- Turns the ball of a 2 in shut-off valve from a hand lever outside.
- Datum: the ball's centre, measured outward along the stem.
- Ball: a slot 9 mm wide, its floor at 31 mm and the ball's surface at 37 mm.
- Body: a 19.5 mm hole out to a shoulder at 40 mm, then a 15 mm bore to 47.5 mm, which must be sealed. The bore's first 0.8 mm, from the shoulder, is a 30° lead-in for a seal.
- Packing and a guide, both 15 mm bore, from there to 66.5 mm.
- Lever: 4 mm thick, seated at 68 mm, with a 12.3 mm hole that has flats 9.2 mm apart. An M12 lock nut 14.4 mm high holds it.
- It must not blow out, even with packing and guide removed. The body's side mouth is 76 mm wide.
- Torque up to 11 N·m; 15 bar at test; drinking water up to 80 C.
- Make 2,400 a year.

Pressure must never throw the stem out, so it goes in from inside the valve. A 19 mm collar bears under the body's shoulder against 15 bar × 177 mm² = 265 N. The whole stem is 55.5 mm long and passes the 76 mm mouth.

It is turned from CW617N brass bar, with tang and flats milled. The alloy contains lead, so a lead-free grade is needed for drinking water.

The tang is 8.9 mm thick for the 9 mm slot. The lever's flats are also 8.9 mm apart and parallel to the tang, so the lever follows the ball.

An O-ring groove in the stem, inside the 15 mm bore, gives a 2 mm cord 20% squeeze. Torsion is highest at the lever's flats. Counting only the 8.9 mm circle inside them, it is 16 × 11,000 / (π × 8.9³) = 80 MPa, under the roughly 115 MPa at which this brass yields in shear.

CAD program (CadQuery, mm):

```python
"""Large stem. Blow-out proof: short enough to go in through the body's mouth, with its collar under the body's shoulder."""

import cadquery as cq


class LARGE:
    ball = 74
    collar, shoulder, ledge = 19, 40, 47.5
    stem, tang, slot_floor = 15, 9, 31
    cord, nut, nut_height, drive = 2, 12, (10.8, 3.6), 9
    lever_at, lever_t = 68, 4


PLAY = 0.06
LEAD_IN = 0.8


def turned(*outline):
    """Revolves an outline of (radius, place along the axis) about z."""
    return cq.Workplane("XZ").polyline(outline).close().revolve(360, (0, 0), (0, 1))


def seal_groove(bore, cord, z):
    """An O-ring groove in a shaft: 20% squeeze, three quarters full."""
    root, half = bore / 2 - 0.8 * cord, round(0.67 * cord, 1)
    return turned((root, z - half), (bore / 2, z - half), (bore / 2, z + half), (root, z + half))


def spanner_flats(d, start, end, across):
    """Two flats on a shaft along z."""
    return (
        cq.Workplane("XY", origin=(0, 0, start))
        .pushPoints([(0, side * (across + d) / 2) for side in (-1, 1)])
        .rect(d + 1, d)
        .extrude(end - start)
    )


def stem_sizes(v):
    """The stem's foot, the top of its tang, its seal and its top."""
    return v.slot_floor + 0.4, v.ball / 2 + 0.2, (v.shoulder + LEAD_IN + v.ledge) / 2, v.lever_at + v.lever_t + sum(v.nut_height) + 0.5


v = LARGE

foot, tang_top, seal, top = stem_sizes(v)
r, collar = v.stem / 2 - PLAY, v.collar / 2
stem = (
    turned((0, foot), (collar - 1.2, foot), (collar, foot + 1.2), (collar, v.shoulder), (r, v.shoulder), (r, v.lever_at),
           (v.nut / 2, v.lever_at), (v.nut / 2, top - 1), (v.nut / 2 - 1, top), (0, top))
    .cut(seal_groove(v.stem, v.cord, seal))
    .cut(spanner_flats(v.collar, foot, tang_top, v.tang - 0.1))
    .cut(spanner_flats(v.nut, v.lever_at, top, v.drive - 0.1))
)

result = stem
```
